Four a year: the bone of a display figure's forearm. Measured down the arm from the elbow's pivot, a steel end plate finishes at 29.8 mm and a turned wrist socket, bored right through, begins at 289 mm. The part joins the two. Both are steel and will be made to suit it.

Afterwards a printed cover slides on from the wrist end and is bonded round it near the elbow. It needs a plain outside that doesn't change along the length. The arm's white skin leaves a space at least 60 mm across.

The elbow must hold 20 Nm, and this part carries that moment. It should be light, since it hangs on a friction joint.

A straight member with a constant outside and a weld at each end is a piece of round tube. I saw it square from 25.4 x 1.5 mm mild steel, 259.2 mm long, which fills the gap between end plate and socket.

Its section modulus is 636 mm³, so 20 Nm gives 31 MPa. There is strength to spare, but a 1.5 mm wall is comfortable to weld, and the tube weighs only about 0.23 kg. Aluminium would be lighter, but it can't be welded to the steel ends.

The cover slides over the plain outside once the welds are dressed flush. The socket's bore lets the hot air out during welding, so the tube needs no vent. No holes or notches are needed, so sawing is the only work on it before welding.

The part in CadQuery (millimetres):

```python
"""Forearm tube. z runs down the arm from the tube's elbow end, which lies 29.8 mm from the elbow's pivot."""

import cadquery as cq

FOREARM = 326
PLATE_5 = 4.76
CUFF_GAP = 1
ARM_TUBE = 25.4
ARM_TUBE_WALL = 1.5
TONGUE_SHOULDER = 25
PIN_COLLAR = (18, 2)
SLEEVE_L = 36
length = FOREARM + CUFF_GAP - PIN_COLLAR[1] - SLEEVE_L - TONGUE_SHOULDER - PLATE_5

result = (
    cq.Workplane("XY")
    .circle(ARM_TUBE / 2)
    .circle(ARM_TUBE / 2 - ARM_TUBE_WALL)
    .extrude(length)
)
```
